This arm carries one front motor of a quadcopter and also draws heat from its electronics. Datum: the motor axis, x outward along the arm, y to the left seen from above.

- Motor: four M3 screws on a 19 mm circle, at 45° to x. A 7 mm washer turns at the motor's face, and its screw's head reaches 1.8 mm below.
- Side brace: M3 screws at (-58, 7.5) and (-66, 7.5).
- Body: two plates, 6 mm apart, clamp the arm from x = -167 inward. M3 bolts at (-168.9, -7.2), (-175.3, 0.6) and (-188.8, 1.4). The last also holds the circuit boards and must stay in when the arm is changed.
- The other arms begin at the aircraft's centre line and cross line, each 15.25 mm past that last bolt. The arm points 34° forward of the cross line.
- A heat sink stands on the root and brings about 2 W.

Peak thrust is 45 N upward; the motor should rise no more than 5 mm. We need 6,000 a year, and one shape must serve left and right.

Stiffness and heat choose the material together. With 7075-T6 filling the 6 mm gap, 45 N at 167 mm lifts the motor by about 3.6 mm. Just outside the plates, 161 mm from the motor, the stress is 45 × 161 / (16.2 × 6² / 6) = 75 MPa. A laminate that conducts poorly would hold the heat at the root.

The bending moment falls toward the motor, so the arm narrows from about 16 mm to 12 mm. It widens again into a pad for the four motor screws, with an 8 mm hole that clears the turning washer. A small lug carries the brace screws at the edge of the main width, and adds more section than their holes take away.

The bolt that must stay in gets a slot, 3.2 mm wide and open toward the root, with 0.5 mm of play between the bolt and its end. The arm slides off it outward once the other screws are out and this bolt, which clamps the plates too, is slackened by a turn.

Everything is a plain through-cut, so the arm is routed from flat plate, and the same piece turned over fits the other side.

The model, in CadQuery:

```python
"""Front arm."""

import math
import cadquery as cq

ARM_T = 6
M3_CLEAR = 3.2
STACK_PITCH = 30.5  # standard flight stack and transmitter pattern
STACK_Y = -12.5
FRONT_POST = (27, -46)
FRONT_BOLT = (26, -36)
FRONT = dict(motor=(171, -134.5), sweep=-34, side=1, lug=-62, tape=-42, tape_pitch=54, post=FRONT_POST, bolt=FRONT_BOLT)
ARM_HALF, ARM_GROWTH = 6.4, 0.8  # half width at x = -42, and its growth over every 54 mm toward the root
ARM_NECK, ARM_SHOULDER = -18, -160
ARM_PAD = [(-8, 13, 4), (0, 9, 5), (8, 13, 4)]
ARM_TIP = (29.5, 0, 5.5)
ARM_WINDOW = [(13, -5, 1.6), (23, 0, 1.6), (13, 5, 1.6)]
ARM_SHAFT_HOLE = 8
ARM_SLOT, ARM_SLOT_PLAY = 14, 0.4  # open toward the root, so that an arm slides off its stack bolt
ROOT_GAP = 0.1
FRONT_ROOT = [(22, -25, 8), (18, STACK_Y - ROOT_GAP, 2), (8, STACK_Y - ROOT_GAP, 2)], [(ROOT_GAP, -24, 2), (ROOT_GAP, -36, 2), (23, -50.5, 4), (30.5, -49.5, 6)]
LUG_OFFSET, LUG_PITCH, LUG_R = 7.5, 8, 4
MOTOR_PCD = 19


def polar(r, degrees):
    return r * math.cos(math.radians(degrees)), r * math.sin(math.radians(degrees))


def rounded(corners, radius=0):
    """A closed outline through (x, y, radius) corners; a radius shrinks where its two sides are too short for it."""
    points = [cq.Vector(c[0], c[1]) for c in corners]
    count = len(points)
    sides = [points[(i + 1) % count] - points[i] for i in range(count)]
    turns = [sides[i - 1].getAngle(sides[i]) for i in range(count)]
    wanted = [(c[2] if len(c) > 2 else radius) * math.tan(turn / 2) for c, turn in zip(corners, turns)]
    room = [min(1, sides[i].Length / max(wanted[i] + wanted[(i + 1) % count], 1e-9)) for i in range(count)]
    cut = [wanted[i] * min(room[i - 1], room[i]) for i in range(count)]
    starts = [points[i] + sides[i].normalized() * cut[i] for i in range(count)]
    outline = cq.Workplane("XY").moveTo(starts[0].x, starts[0].y)
    for i in range(count):
        following = (i + 1) % count
        start, end = starts[i], points[following] - sides[i].normalized() * cut[following]
        if (end - start).Length > 1e-6:
            outline = outline.lineTo(end.x, end.y)
        if cut[following] > 1e-6:
            outline = outline.tangentArcPoint((starts[following].x, starts[following].y), relative=False)
    return outline.close()


def to_arm(arm, x, y, *rest):
    dx, dy = x - arm["motor"][0], y - arm["motor"][1]
    c, s = polar(1, -arm["sweep"])
    return (dx * c - dy * s, dx * s + dy * c, *rest)


def half_width(arm, along):
    return ARM_HALF + ARM_GROWTH * (arm["tape"] - along) / arm["tape_pitch"]


def lug_holes(arm):
    return [(arm["lug"] + k * LUG_PITCH / 2, arm["side"] * LUG_OFFSET) for k in (-1, 1)]


MOTOR_HOLES = [polar(MOTOR_PCD / 2, 45 + 90 * k) for k in range(4)]
arm = FRONT
root = FRONT_ROOT

side, lug = arm["side"], arm["lug"]
reach = LUG_PITCH / 2 + LUG_R
neck = (ARM_NECK, half_width(arm, ARM_NECK), 15)
brace_edge = [*reversed(ARM_PAD), neck, (lug + reach + 1, half_width(arm, lug + reach), 2), (lug + reach - 0.5, LUG_OFFSET + LUG_R, LUG_R),
              (lug - reach + 0.5, LUG_OFFSET + LUG_R, LUG_R), (lug - reach - 1, half_width(arm, lug - reach), 2), (ARM_SHOULDER, half_width(arm, ARM_SHOULDER), 10)]
x, y = to_arm(arm, STACK_PITCH / 2, STACK_Y - side * STACK_PITCH / 2)
half = M3_CLEAR / 2
mouth, end = x - ARM_SLOT, x + half + ARM_SLOT_PLAY
slot = [(mouth, y + side * half, 1), (end, y + side * half, half), (end, y - side * half, half), (mouth, y - side * half, 1)]
before, after = ([to_arm(arm, *c) for c in corners] for corners in root)
corners = [ARM_TIP, *[(s, side * v, r) for s, v, r in brace_edge], *before, *slot, *after, *[(s, -side * v, r) for s, v, r in (neck, *ARM_PAD)]]
screw_holes = [*MOTOR_HOLES, *lug_holes(arm), to_arm(arm, *arm["post"]), to_arm(arm, *arm["bolt"])]

result = (
    rounded(corners).extrude(ARM_T)
    .cut(rounded(ARM_WINDOW).extrude(ARM_T))
    .cut(cq.Workplane("XY").circle(ARM_SHAFT_HOLE / 2).extrude(ARM_T))
    .cut(cq.Workplane("XY").pushPoints(screw_holes).circle(M3_CLEAR / 2).extrude(ARM_T))
)
```
